Two parallel rods carry a doner machine's burner housing, which staff push back and forth by 160 mm. Each rod lies between two posts whose facing sides are 340 mm apart; each post has an opening 8 mm deep, which is a 12.1 mm round hole for one rod and a slot 12.1 mm high and 15 mm wide for the other. Two dry plain bushes of 12.08 mm bore, 155 mm apart, run on each rod with about 70 N on each, and their holders pass only 1 mm above the deck. The burners heat the rods, and fat and crumbs fall on them. Annual need: 400 rods.

Bushes and posts ask for a plain 12 mm round, so the rod is bright stainless 304 bar, sawn to length. The drawn surface is good enough for dry bushes at hand speed, and it doesn't rust under fat and washing water.

The question is sag, since the holders clear the deck by 1 mm. With both bushes at mid-span, 70 N each bends the rod by about 0.4 mm. The worst bending stress is about 7,100 / 170 = 42 MPa, which is low.

The length is 355.4 mm: 340 between the posts and 7.7 in each hole. That leaves 0.3 mm at each end. A rod 100 K hotter than the deck grows by 355 × 17×10⁻⁶ × 100 = 0.6 mm, which just uses up both gaps, so the rod doesn't push the posts apart. Both ends have a 0.5 mm chamfer, which leads them into bushes and posts.

The model, in CadQuery:

```python
"""Cooker rod."""

import cadquery as cq

LEAD_IN = 0.5
COOKER_TRAVEL = 160
ROD_D = 12
ROD_SEAT = 8
SHOE_L = 25
SHOE_Y = (512.5, 667.5)
ROD_PLAY = 0.3
ROD_Y = (SHOE_Y[0] - SHOE_L / 2 - COOKER_TRAVEL, SHOE_Y[1] + SHOE_L / 2)

result = (
    cq.Workplane("XY")
    .circle(ROD_D / 2)
    .extrude(ROD_Y[1] - ROD_Y[0] + 2 * (ROD_SEAT - ROD_PLAY))
    .edges("%CIRCLE")
    .chamfer(LEAD_IN)
)
```
